A small spur pair in a robot's wrist slows the drive for the tilting motion. The pinion exists; this is the wheel that it drives.

Distances are measured rearward from the shoulder on the wheel's shaft.
- Pinion: 24 teeth, module 1, 20°, shift +0.3, teeth from 0.5 to 9.5, centre distance 29 mm. Ratio 34:24.
- Shaft: 10.02 mm thick behind the shoulder, with a 3 × 3 × 8 key centred at 5.
- A fixed plate lies 0.5 mm ahead of the shoulder, with a 24 mm opening round the shaft.
- Another gear turns on the pinion's axis at a different speed. It is 26.6 mm across, and its face stands at 10.5.
- The wall round the wheel has a radius of 18.3 mm.
- Torque: 4.8 N m peak, reversing. Grease for life.

1,000 a year.

The centre distance gives 34 teeth with a shift of −0.3, and a tip circle of 35.4 mm. That leaves 0.6 mm to the wall.

Length is the tight dimension. The wheel reaches across the edge of the neighbouring gear, so its rear face must stay ahead of 10.5. I end it at 9.5. In front, the teeth stop 1 mm short of the shoulder, and a hub 18 mm across bridges that millimetre. So only the hub meets the shoulder, and the teeth keep 1.5 mm from the fixed plate. That leaves 8.5 mm of tooth width.

The peak tooth force is 4.8 / 0.017 = 280 N, or 33 N per mm of width, which is light. I still case-harden the wheel in 16MnCr5, because the grease is never changed and wear would show as play at the torch.

The bore is a press fit on the shaft, and the key backs it up. Bore and flanks are ground.

The model, in build123d:

```python
"""Bend wheel. z runs forward along the shaft from the level of the wrist's centre: the shoulder is at z = -127.5, the wheel's rear face at -137."""

import math
from types import SimpleNamespace
from build123d import *

UP = (0, 0, 1)
FRONT = (1, 0, 0)
FAR = (0, 1, 0)
LEAD = 0.5
WRIST_WHEEL = (1, 34, -0.3)
BACKLASH = 0.02  # off each gear's ground or lapped teeth: 0.04 a mesh, as much as 0.055 of centre distance
SMALL_KEY = (3, 3, 8)
BEND_GEARS_X = -137
WRIST_GEAR_WIDTH = 9
WHEEL_SHOULDER = -127.5
WHEEL_BORE = 10


def polar(r, angle, centre=(0, 0)):
    return centre[0] + r * math.cos(math.radians(angle)), centre[1] + r * math.sin(math.radians(angle))


def heading(a, b):
    return math.degrees(math.atan2(b[1] - a[1], b[0] - a[0]))


def tip(gear):
    return gear[0] * (gear[1] + 2 + 2 * gear[2])


def wrap(circles, inset=0):
    """The outline drawn anticlockwise round circles (x, y, r); a negative r is a hollow corner."""
    circles = [(x, y, r - inset) for x, y, r in circles]
    pairs = list(zip(circles, circles[1:] + circles[:1]))
    normals = [heading(a, b) - math.degrees(math.acos((a[2] - b[2]) / math.dist(a[:2], b[:2]))) for a, b in pairs]
    with BuildSketch() as sketch:
        with BuildLine():
            for k, (a, b) in enumerate(pairs):
                start, end = normals[k - 1], normals[k]
                swing = (end - start) % 360 if a[2] > 0 else -((start - end) % 360)
                if a[2]:
                    ThreePointArc(*(polar(a[2], start + swing * t, a) for t in (0, 0.5, 1)))
                Line(polar(a[2], end, a), polar(b[2], end, b))
        make_face()
    return sketch.sketch


def rounded(corners, inset=0):
    """A polygon through corners (x, y, radius), anticlockwise."""
    circles = []
    for before, corner, after in zip(corners[-1:] + corners, corners, corners[1:] + corners[:1]):
        bend = (heading(corner, after) - heading(before, corner) + 180) % 360 - 180
        r = math.copysign(max(corner[2] - math.copysign(1, bend) * inset, 1), bend) if corner[2] else 0
        circles.append((*polar((r + inset) / math.cos(math.radians(bend / 2)), heading(before, corner) + bend / 2 + 90, corner), r))
    return wrap(circles)


def oblong(x0, x1, y0, y1, r, inset=0):
    return rounded([(x0, y0, r), (x1, y0, r), (x1, y1, r), (x0, y1, r)], inset)


def level(axis, value):
    """The sketch plane across an axis: (y, z) for X, (x, z) for Y, (x, y) for Z."""
    return {"X": Plane.YZ.offset(value), "Y": Plane.XZ.offset(-value), "Z": Plane.XY.offset(value)}[axis]


FEATURES = []  # the machined features, in the order in which they were cut


def note(kind, **sizes):
    FEATURES.append(SimpleNamespace(kind=kind, **sizes))


def slab(sketch, axis, start, end, mode=Mode.ADD):
    return extrude(level(axis, start) * sketch, end - start, dir={"X": FRONT, "Y": FAR, "Z": UP}[axis], mode=mode)


def spun(profile, places=(Location(),), mode=Mode.ADD):
    """A revolve of (radius, z) corners about the z of each place."""
    with BuildSketch(Plane.XZ) as section:
        Polygon(*[p for k, p in enumerate(profile) if math.dist(p, profile[k - 1]) > 1e-6], align=None)
    body = revolve(section.sketch, Axis.Z, mode=Mode.PRIVATE)
    with Locations(*places):
        add(body, mode=mode)


def stepped(start, steps, outward, lead):
    """The corners of (diameter, end) steps, with a lead-in on each edge that stands out; (from, to, end) is a cone."""
    corners, z = [], start
    for k, step in enumerate(steps):
        r0, r1, end = step[0] / 2, step[-2] / 2, step[-1]
        rise = outward * (r0 - steps[k - 1][-2] / 2) if k else 2 * lead
        fall = outward * (r1 - steps[k + 1][0] / 2) if k + 1 < len(steps) else 2 * lead
        a, b = (max(min(lead, v), 0) * (r0 == r1 and r0 > 0) for v in (rise, fall))
        corners += [(r0 - outward * a, z), (r0, z + a), (r1, end - b), (r1 - outward * b, end)]
        z = end
    return [p for k, p in enumerate(corners) if not k or math.dist(p, corners[k - 1]) > 1e-6]


def turned(start, outside, inside=0, lead=LEAD, threads=()):
    """A turned body about z: steps outside, and a plain bore or steps inside. Threads are (d, pitch, from, to)."""
    inside = inside if isinstance(inside, list) else [(inside, outside[-1][-1])]
    outer, inner = stepped(start, outside, 1, lead), stepped(start, inside, -1, lead)
    spun(outer + inner[::-1])
    note("turn", outer=outer, inner=inner, threads=threads)


def keyway(key, d, start, end):
    top = d / 2 + 0.4 * key[1] + 0.2
    slab(oblong(0, top, -key[0] / 2, key[0] / 2, 0), "Z", start, end, Mode.SUBTRACT)
    note("keyway", width=key[0], top=top, start=start, end=end)


def half_tooth(module, count, shift, r):
    """Half the angle of a 20 degree involute tooth at a radius, in degrees."""
    pressure, pitch_r = math.radians(20), module * count / 2
    roll = math.acos(min(pitch_r * math.cos(pressure) / r, 1))
    thickness = module * (math.pi / 2 + 2 * shift * math.tan(pressure)) - BACKLASH
    return math.degrees(thickness / 2 / pitch_r + math.tan(pressure) - pressure - math.tan(roll) + roll)


def teeth(gear, start, end):
    """Spur teeth, with one tooth on +x."""
    module, count, shift = gear
    top, root = tip(gear) / 2 + 0.05, tip(gear) / 2 - 2.25 * module
    foot = max(module * count / 2 * math.cos(math.radians(20)), root)
    flank = [(r, half_tooth(module, count, shift, r)) for r in (foot + (top - foot) * share for share in (0, 0.08, 0.25, 0.5, 0.75, 1))]
    step = 360 / count
    with BuildSketch() as gap:
        with BuildLine():
            left, right = [polar(r, a) for r, a in flank], [polar(r, step - a) for r, a in flank]
            floor = [polar(root, flank[0][1]), polar(root, step - flank[0][1])] if foot > root + 0.01 else []
            Spline(*left)
            Spline(*right)
            Polyline(left[0], *floor, right[0])
            Polyline(left[-1], polar(top + module / 2, step / 2), right[-1])
        make_face()
    cutter = slab(gap.sketch, "Z", start, end, Mode.PRIVATE)
    with PolarLocations(0, count):
        add(cutter, mode=Mode.SUBTRACT)
    note("teeth", gear=gear, start=start, end=end)


start = BEND_GEARS_X

with BuildPart() as part:
    turned(start, [(tip(WRIST_WHEEL), start + WRIST_GEAR_WIDTH - 0.5), (18, WHEEL_SHOULDER)], WHEEL_BORE, lead=0.3)
    keyway(SMALL_KEY, WHEEL_BORE, start, WHEEL_SHOULDER)
    teeth(WRIST_WHEEL, start, start + WRIST_GEAR_WIDTH - 0.5)

result = part.part
```
